Under each seam of a sheet bracket lies a bar that supports the bracket's top, backs the weld and takes up to 350 A out of the work. Lengths run forward from the middle of a rear support plate.

That plate is 15 mm thick; a front one stands from 136 to 151 mm. Both offer a ledge 30 mm below the bracket's top sheet, 30 mm wide at the rear and 27 in front, and take M5 screws from above. The bracket's top reaches from -27 to 153 mm, where it bends down with an inside radius of 2 mm; the inside of its 2 mm front sheet lies at 151 mm; the seam runs from 40 to 148 mm along the outer edge. A clamp presses on the sheet above the rear plate with up to 280 N. A 50 mm² return lead with an M8 lug comes to the rear end. 120 of them a year.

The bar must carry current, draw heat from the weld and not stick to it, and copper does all three. Square busbar of 30 mm fills the height between ledge and sheet and needs only sawing and drilling. Even at a screw hole some 680 mm² are left, which carry 350 A at 0.5 A/mm². It stays bare, since paint would break the contact.

It reaches from -24 to 148.5 mm. That backs the whole seam, and its front end stays 2.5 mm short of the inside of the bracket's front, and so 0.5 mm clear of the bend.

The M5 screw heads sit in counterbores 10 mm deep, so they lie 5 mm under the sheet. The front screw goes in at 141.5 mm and not over the middle of its plate at 143.5: there the 10 mm counterbore would just break out of the bar's end. The M8 thread for the lug is in the rear end, away from the arc, and stops short of the rear screw's hole.

The part in CadQuery (millimetres):

```python
"""Contact bar. Bare copper under a seam: the work's top rests on it from end to end, and it takes the welding current and backs the weld.
Here x runs forward from a point 68 mm in front of the rear plate's middle; y and z run from the bar's own middle."""

import cadquery as cq

PITCH = {8: 1.25}
CLEARANCE = {5: 5.5}
COUNTERBORE = {5: 10}

WELD_LUG_T = 4
PLATE = 15
WORK_FRONT, WORK_T = 85, 2
CLAMP_X = -68
NEST_FRONT = WORK_FRONT - WORK_T - PLATE
CONTACT_SIDE, CONTACT_EDGE, CONTACT_X, CONTACT_GRIP = 30, 3, (-92, 80.5), 20
CONTACT_SCREWS = [(CLAMP_X, 0), (NEST_FRONT + 5.5, 0)]
CONTACT_LUG_SCREW_D, CONTACT_LUG_SCREW_LENGTH = 8, 14

# Tapped holes, drilled three and a half pitches past the tip
TAP_DEPTH = CONTACT_LUG_SCREW_LENGTH - WELD_LUG_T + 3.5 * PITCH[CONTACT_LUG_SCREW_D]

top = cq.Workplane("XY", origin=(0, 0, CONTACT_SIDE / 2))
rear = cq.Workplane("YZ", origin=(CONTACT_X[0], 0, 0))

bar = (
    rear.rect(CONTACT_SIDE, CONTACT_SIDE)
    .extrude(CONTACT_X[1] - CONTACT_X[0])
    .edges("|X")
    .fillet(CONTACT_EDGE)
    .copyWorkplane(top)
    .pushPoints(CONTACT_SCREWS)
    .cboreHole(CLEARANCE[5], COUNTERBORE[5], CONTACT_SIDE - CONTACT_GRIP)
    .copyWorkplane(rear)
    .circle(CONTACT_LUG_SCREW_D / 2)
    .cutBlind(TAP_DEPTH)
)

result = bar
```
